Partway up a stage robot's hollow tower, one frame a year ties the four walls together and carries electronics. The datum is the tower's axis at the frame's underside; x points forward. Side plates stand at y = ±59, each with a 12.5 x 5.5 mm slot centred at x = 0, 2.5 mm up. End covers meet the underside's level at x = ±55.2 and lean inward by 4.7°, with M3 holes at y = ±45, 5 mm up. The plate at +59 has M3 holes at x = ±46, 5 mm up. Through the one at −59, ornament screws enter from inside at x = ±11, 17 mm up. A 32 x 88 mm circuit board lies 13 mm up, with holes at x = 20.5 and 43.5, y = ±39.5; plugs are pushed down onto it. A cable bundle needs 16 mm on the axis and a place to be tied. A 28 x 18 x 9 mm radio receiver lies behind it, clear of metal.

So many interfaces at odd angles would take several folded brackets, and metal would shade the radio. I print it in PETG as one piece, flat on its floor.

The frame is 10 mm high with an L section: a 2 mm wall on a floor rim 7 mm wide. Its ends lean with the covers. Blocks in the corners hold heat-set inserts for covers and side plate. A tab on each side enters the plates' slots and sets the height before any screw goes in.

A bar 24 mm wide, with 2 mm ribs, runs fore and aft. It holds the 16 mm cable eye and a tie post, and the receiver fits between its ribs.

The board stands on four 9 mm bosses. Two merge with corner blocks and two are ribbed to the walls. A fifth post under its middle takes the push of the plugs. On the −59 side, a 3 mm flange rises 23 mm to back the ornament's screws.

The part in CadQuery (millimetres):

```python
"""Mid bulkhead. Carries the tower board on four bosses and a post."""

import math
import cadquery as cq

BOTH = (-1, 1)
M3_CLEAR = 3.4
INSERT_D = 4
INSERT_HOLE = 5.8
TIE_R = 9
CORNERS = [(1, 1), (1, -1), (-1, 1), (-1, -1)]
TOWER_BOARD_X = 32
TOWER_BOARD_Z = 13
TOWER_BOARD_HOLES = [(x * 11.5, y * 39.5) for x, y in CORNERS]
DECK_TOP = 104
SIDE_H, SIDE_FOOT, SIDE_TOP, SIDE_T, TOWER_W = 572, 138, 44, 3, 124
INSIDE = TOWER_W / 2 - SIDE_T
TAPER = (SIDE_FOOT - SIDE_TOP) / 2 / SIDE_H
LEAN = math.atan(TAPER)
COVER_SCREW_Y = 45
MID = 272  # bulkhead level
FRAME_H, FRAME_WALL, FRAME_FLOOR, FRAME_RIM, FRAME_BLOCK, FRAME_EDGE = 10, 2, 2, 7, (13, 20), 9
FLANGE_W, FLANGE_H, FLANGE_T, FLANGE_SCREW_H = 34, 23, 3, 17
TAB = (12, 2.6, 5)
LOOM_EYE = 16
LOOM_BAR = 24
TIE_POST = (10, 14)
TIE_OFF = 2.5
RELIEF_X = 11


def half_length(z):
    """Half the side plate's length at a height over the floor."""
    return SIDE_FOOT / 2 - (z - DECK_TOP) * TAPER


def frame_screw_x(level):
    return round(half_length(level + FRAME_H / 2) - FRAME_EDGE)


def bulkhead(level):
    """An L-section frame with screw blocks in its corners, tabs for the side plates, and a ribbed bar with the loom's eye."""
    foot, top = half_length(level), half_length(level + FRAME_H)
    frame = (
        cq.Workplane("XZ")
        .polyline([(-foot, 0), (foot, 0), (top, FRAME_H), (-top, FRAME_H)])
        .close()
        .extrude(INSIDE, both=True)
    )
    blocks = (
        cq.Workplane()
        .rarray(2 * top, 2 * INSIDE, 2, 2)
        .rect(2 * FRAME_BLOCK[0], 2 * FRAME_BLOCK[1])
        .extrude(2 * FRAME_H)
        .edges("|Z")
        .fillet(3)
    )
    bar = cq.Workplane().rect(2 * top, LOOM_BAR).extrude(FRAME_H)
    tray = (
        cq.Workplane(origin=(0, 0, FRAME_FLOOR))
        .rect(2 * (top - FRAME_WALL), 2 * (INSIDE - FRAME_WALL))
        .extrude(FRAME_H)
        .cut(blocks)
    )
    opening = (
        cq.Workplane()
        .rect(2 * (top - FRAME_RIM), 2 * (INSIDE - FRAME_RIM))
        .extrude(FRAME_H)
        .cut(blocks)
        .cut(bar)
    )
    eye = cq.Workplane().circle(LOOM_EYE / 2).extrude(TIE_POST[1])
    frame = frame.cut(tray).cut(opening).cut(eye)

    ribs = (
        cq.Workplane()
        .pushPoints([(0, s * (LOOM_BAR - FRAME_WALL) / 2) for s in BOTH])
        .rect(2 * top - FRAME_WALL, FRAME_WALL)
        .extrude(FRAME_H)
    )
    # a post, to which the loom is tied
    post = (
        cq.Workplane()
        .center(0, TIE_OFF)
        .circle(TIE_R)
        .extrude(TIE_POST[1])
        .intersect(cq.Workplane().box(TIE_POST[0], LOOM_BAR, TIE_POST[1], centered=(True, False, False)))
        .cut(eye)
    )
    tab = (
        cq.Workplane(origin=(0, INSIDE, 0))
        .box(TAB[0], 2 * TAB[1], TAB[2], centered=(True, True, False))
        .faces(">Y")
        .edges()
        .chamfer(0.8)
    )
    frame = frame.union(ribs).union(post).union(tab).union(tab.mirror("XZ"))

    # inserts for the covers, then for the side plates
    for a in BOTH:
        face = cq.Plane(
            origin=(a * half_length(level + FRAME_H / 2), 0, FRAME_H / 2),
            xDir=(0, 1, 0),
            normal=(a * math.cos(LEAN), 0, math.sin(LEAN)),
        )
        frame = frame.cut(
            cq.Workplane(face)
            .pushPoints([(b * COVER_SCREW_Y, 0) for b in BOTH])
            .circle(INSERT_D / 2)
            .extrude(-INSERT_HOLE)
        )
    return frame.cut(
        cq.Workplane("XZ", origin=(0, INSIDE, 0))
        .pushPoints([(a * frame_screw_x(level), FRAME_H / 2) for a in BOTH])
        .circle(INSERT_D / 2)
        .extrude(INSERT_HOLE)
    )


def flanged_bulkhead(level):
    flange = (
        cq.Workplane("XZ", origin=(0, -INSIDE, 0))
        .pushPoints([(0, FLANGE_H / 2)])
        .rect(FLANGE_W, FLANGE_H)
        .pushPoints([(s * RELIEF_X, FLANGE_SCREW_H) for s in BOTH])
        .circle(M3_CLEAR / 2)
        .extrude(-FLANGE_T)
        .edges("|Y and >Z")
        .fillet(4)
    )
    return bulkhead(level).union(flange)


part = flanged_bulkhead(MID)
for x, y in TOWER_BOARD_HOLES:
    boss = cq.Workplane(origin=(TOWER_BOARD_X + x, y, 0)).circle(INSERT_D / 2 + 2.5).extrude(TOWER_BOARD_Z)
    part = part.union(boss)
    if x < 0:
        web = (
            cq.Workplane(origin=(TOWER_BOARD_X + x, math.copysign((INSIDE + abs(y)) / 2, y), 0))
            .rect(2 * FRAME_WALL, INSIDE - abs(y))
            .extrude(FRAME_H)
        )
        part = part.union(web)
part = part.union(cq.Workplane(origin=(TOWER_BOARD_X, 0, 0)).circle(3).extrude(TOWER_BOARD_Z))
part = part.cut(
    cq.Workplane(origin=(TOWER_BOARD_X, 0, TOWER_BOARD_Z))
    .pushPoints(TOWER_BOARD_HOLES)
    .circle(INSERT_D / 2)
    .extrude(-INSERT_HOLE)
)

result = part
```
